A long tubular shaft joins two rope drums, and a gearbox drives it near one end. This part is the solid end of that shaft, on which the gearbox sits.

- Datum: the joint face of the coupling at its free end.
- From there inward, all with 50 mm bores: a coupling hub to 85 mm, a bearing from 90 to 145 mm, the gearbox's hollow shaft from 163 to 283 mm.
- Hub and hollow shaft have keyways for 14 × 9 mm keys, in line with each other.
- The tube starts at 290 mm: 60 mm outside, 48 mm inside, weldable steel, joined for good.
- The gearbox gives 840 N m in work and 1,430 N m at the relief valve; half leaves toward each end. Its torque arm also pushes the shaft sideways with up to 10.6 kN, at 188 mm.
- Hub, bearing and gearbox slide on from the free end.
- Four a year.

Everything slides on from one end, so the stub is a plain 50 mm shaft without shoulders, turned from S355 because it must weld to the tube. A 47.7 mm spigot, 60 mm long, enters the tube and keeps it in line during welding.

Two keyseats, 5.5 mm deep, are milled on the same side. The gearbox carries the full torque, so its key is 110 mm long. At 1,430 N m that key presses with 57 kN over 96 × 3.5 mm, or 170 MPa. The coupling passes only half, and an 80 mm key is enough.

With half the relief torque, 715 N m, the shaft sees 41 MPa in shear on the 44.5 mm left under a keyseat. The sideways push acts 70 mm inside the bearing and bends the shaft there with at most 10.6 kN × 70 mm, or 86 MPa on the same section. The free end stops 0.5 mm short of the joint face, so it cannot touch the shaft opposite.

The part in CadQuery (millimetres):

```python
"""Drive stub."""

import cadquery as cq

SHAFT_D = 50
SHAFT_OUT = 302
KEY_W, KEY_H, KEY_L, LONG_KEY_L, KEY_DEPTH, KEY_END = 14, 9, 80, 110, 5.5, 44  # DIN 6885 A; the long key carries a reducer's 840 N m at 100 MPa
DRIVE_STUB_L = 350
STUB_IN = 60
CROSS_D = 60
CROSS_WALL = 6
DRUM_X = 2812
GEAR_X = 2287


def keyseat(z, length):
    """A DIN 6885 seat on the +x side of a winch shaft."""
    return (
        cq.Workplane("YZ", origin=(SHAFT_D / 2 - KEY_DEPTH, 0, z))
        .slot2D(length, KEY_W, 90)
        .extrude(KEY_H)
    )


END_KEY = (KEY_END, KEY_L)
DRIVE_KEYS = [END_KEY, (DRUM_X - SHAFT_OUT - GEAR_X, LONG_KEY_L)]
STUB_SPIGOT = CROSS_D - 2 * CROSS_WALL - 0.3
z0 = 0.5
z1 = DRIVE_STUB_L

result = (
    cq.Workplane("XY", origin=(0, 0, z0))
    .circle(SHAFT_D / 2)
    .extrude(z1 - STUB_IN - z0)
    .faces(">Z")
    .workplane()
    .circle(STUB_SPIGOT / 2)
    .extrude(STUB_IN)
    .faces("<Z or >Z")
    .edges()
    .chamfer(1)
)
for key in DRIVE_KEYS:
    result = result.cut(keyseat(*key))
```
